Two upright walls, 65 mm apart, hold the lift linkage on each side of a pallet truck; this is the outer one, and 400 are needed a year. Take the crank's pivot as datum, with forward negative: 20 mm pins pass at (0, 0), at (−19, 83) for a link and at (−82.7, 139) for a ram. In an overload this wall takes 16 kN at the pivot and 8.4 kN upward at the ram. It meets a front wall at −104 and a bulkhead at +72; the floor is 95 below and a cover 162 above. One pattern serves both sides. On the right, two M8 × 1 proximity sensors look through it at the crank, from (42, −54) and (53, 49). Also on the right, a diode module that sheds 16 W sits at (−90, 90), with M4 screws 15 above and below. Hoses and cables cross between −50 and +50 at heights of 110 to 148, and beside the front wall at heights of −8 to 19.

The bores decide the plate. With 16 kN on a 20 mm pin, 8 mm of S355 sees 16,000 / (20 × 8) = 100 MPa. The ram pushes its pin up towards the top edge, where 11 mm is left above the bore: 8,400 / (2 × 11 × 8) = 48 MPa in shear.

It is a flat laser-cut piece, 177 × 225 mm. The pin bores are cut small and reamed once the frame is welded, in line with the other wall, because welding moves both.

A window of 104 × 44 mm lets hoses and cables through; it is deeper at its rear. A notch in the front edge passes the other cables. The sensors screw into the plate itself, so their gap to the crank is set by turning them. The diode is screwed flat against solid plate, which carries off its heat.

The model, in build123d:

```python
"""Outer wall. x points rearward and y up from the floor; the crank's pivot lies at (-160.3, 95)."""

import math
from build123d import *

SIDES = (-1, 1)
DOWN = (0, 0, -1)
STANDING = (Align.CENTER, Align.CENTER, Align.MIN)
HANGING = (Align.CENTER, Align.CENTER, Align.MAX)
PITCH = {3: 0.5, 4: 0.7, 5: 0.8, 6: 1, 8: 1.25}  # ISO metric coarse
LEAD_IN = 0.5


def polar(radius, angle, centre=(0, 0)):
    return (centre[0] + radius * math.cos(math.radians(angle)), centre[1] + radius * math.sin(math.radians(angle)))


def spread(points, centre):
    return [(centre[0] + x, centre[1] + y) for x, y in points]


LIFT = 120
LINK_X = 163.5
PIN_D = 20
WALL_T = 8
WALL_GAP = 65
LINK_GRIP = WALL_GAP + 2 * WALL_T
CRANK_ARM = 130
CRANK_SLOPE = math.degrees(math.asin(LIFT / 2 / CRANK_ARM))
HEEL_PIN, EAR_PIN = (-45, 35), (-64, 118)
CRANK_PIN = polar(CRANK_ARM, 180 - CRANK_SLOPE, HEEL_PIN)
LINK_PIN = polar(CRANK_ARM, 180 - CRANK_SLOPE, EAR_PIN)
RAM_TOP = (-243, 234)
BODY_HALF = 312
BODY_FRONT = -282
CREASE_X = 168
FACET_Y = -244
COVER_T = 1.5
COVER_GAP = 2  # to the frame, all round; grommets bridge it at the screws
SKIN = COVER_T + COVER_GAP
FACET_ANGLE = math.degrees(math.atan2(FACET_Y - BODY_FRONT, BODY_HALF - CREASE_X))
FRAME_T = 4
BULKHEAD_Y = -88
BAY_OUTER = LINK_X + LINK_GRIP / 2
WALL_LOW, OUTER_WALL_TOP = 30, 255
WALL_WINDOW, WALL_NOTCH, HOSE_WAY = ((-162, 224), (104, 44)), ((-275, 98), (50, 36)), ((-131, 204), (42, 28))
LIFT_SWITCHES = [(-118, 41), (-107, 144)]  # the crank covers each for the last 5 or 6 mm of the forks' travel
DIODE_AT = (-250, 185)
DIODE_EARS = 15
DIODE_SCREWS = spread([(0, k * DIODE_EARS) for k in SIDES], DIODE_AT)


def shifted(path, by):
    """A path of straight lines, moved to its left."""
    ways = [math.degrees(math.atan2(b[1] - a[1], b[0] - a[0])) for a, b in zip(path, path[1:])]
    halves = [(come, ((go - come + 180) % 360 - 180) / 2) for come, go in zip([ways[0], *ways], [*ways, ways[-1]])]
    return [polar(by / math.cos(math.radians(half)), come + half + 90, point) for point, (come, half) in zip(path, halves)]


def drilled(at, d, depth, along=DOWN, **more):
    return {"at": at, "along": along, "d": d, "depth": depth, **more}


def reamed(at, d, depth, along=DOWN, **more):
    return drilled(at, d - 0.3, depth, along, ream=d, **more)


def pin_bore(at, d, depth, along=DOWN):
    """Reamed right through, with a lead-in at both mouths."""
    return reamed(at, d, depth, along, countersink=d + 2 * LEAD_IN, exit=tuple(Vector(at) + Vector(along) * depth))


def tapped(at, m, depth, along=DOWN, pitch=None, blind=False):
    """Depth is the thread's; a blind hole is drilled three pitches deeper."""
    pitch = pitch or PITCH[m]
    return drilled(at, round(m - pitch, 2), depth + 3 * pitch * blind, along, tap=m, tap_depth=depth, pitch=pitch, blind=blind)


def cut_holes(holes):
    """Cuts a list of holes in the piece that is being built. Threads are plain, at their major diameter."""
    for hole in holes:
        with Locations(Plane(hole["at"], z_dir=-Vector(hole["along"]))):
            Cylinder(hole.get("ream", hole["d"]) / 2, hole["depth"], align=HANGING, mode=Mode.SUBTRACT)
            if "tap" in hole:
                Cylinder(hole["tap"] / 2, hole["tap_depth"], align=HANGING, mode=Mode.SUBTRACT)
            if "countersink" in hole:
                Cone(0, hole["countersink"] / 2, hole["countersink"] / 2, align=HANGING, mode=Mode.SUBTRACT)
            if "exit" in hole:
                with Locations((0, 0, -hole["depth"])):
                    Cone(hole["countersink"] / 2, 0, hole["countersink"] / 2, align=STANDING, mode=Mode.SUBTRACT)
            if hole.get("blind"):
                with Locations((0, 0, -hole["depth"])):
                    Cone(0, hole["d"] / 2, 0.3 * hole["d"], align=HANGING, mode=Mode.SUBTRACT)


def behind_facet(x):
    """Where the inside of the front wall lies at x."""
    crease = shifted(body_front(0)[2:5], SKIN + FRAME_T)[1]
    return crease[1] + (x - crease[0]) * math.tan(math.radians(FACET_ANGLE))


def body_front(end_y):
    """The cover's outside in plan, from one side round the front to the other."""
    right = [(CREASE_X, BODY_FRONT), (BODY_HALF, FACET_Y), (BODY_HALF, end_y)]
    return [(-x, y) for x, y in right[::-1]] + right


WALL_PINS = (CRANK_PIN, LINK_PIN, RAM_TOP)
WALL_PIN_HOLES = [pin_bore((*point, WALL_T), PIN_D, WALL_T) for point in WALL_PINS]
OUTER_WALL_HOLES = [*(tapped((*point, WALL_T), 8, WALL_T, pitch=1) for point in LIFT_SWITCHES), *(tapped((*point, WALL_T), 4, WALL_T) for point in DIODE_SCREWS)]


def wall_sketch(front, top):
    """A link wall, with a window and a notch for hoses and cables."""
    with BuildSketch() as wall:
        Polygon((front, WALL_LOW), (BULKHEAD_Y, WALL_LOW), (BULKHEAD_Y, top), (front, top), align=None)
        for centre, size in (WALL_WINDOW, WALL_NOTCH, HOSE_WAY):
            with Locations(centre):
                RectangleRounded(*size, 6, mode=Mode.SUBTRACT)
    return wall.sketch


with BuildPart() as wall:
    extrude(wall_sketch(behind_facet(BAY_OUTER), OUTER_WALL_TOP), WALL_T)
    cut_holes(WALL_PIN_HOLES + OUTER_WALL_HOLES)

result = wall.part
```
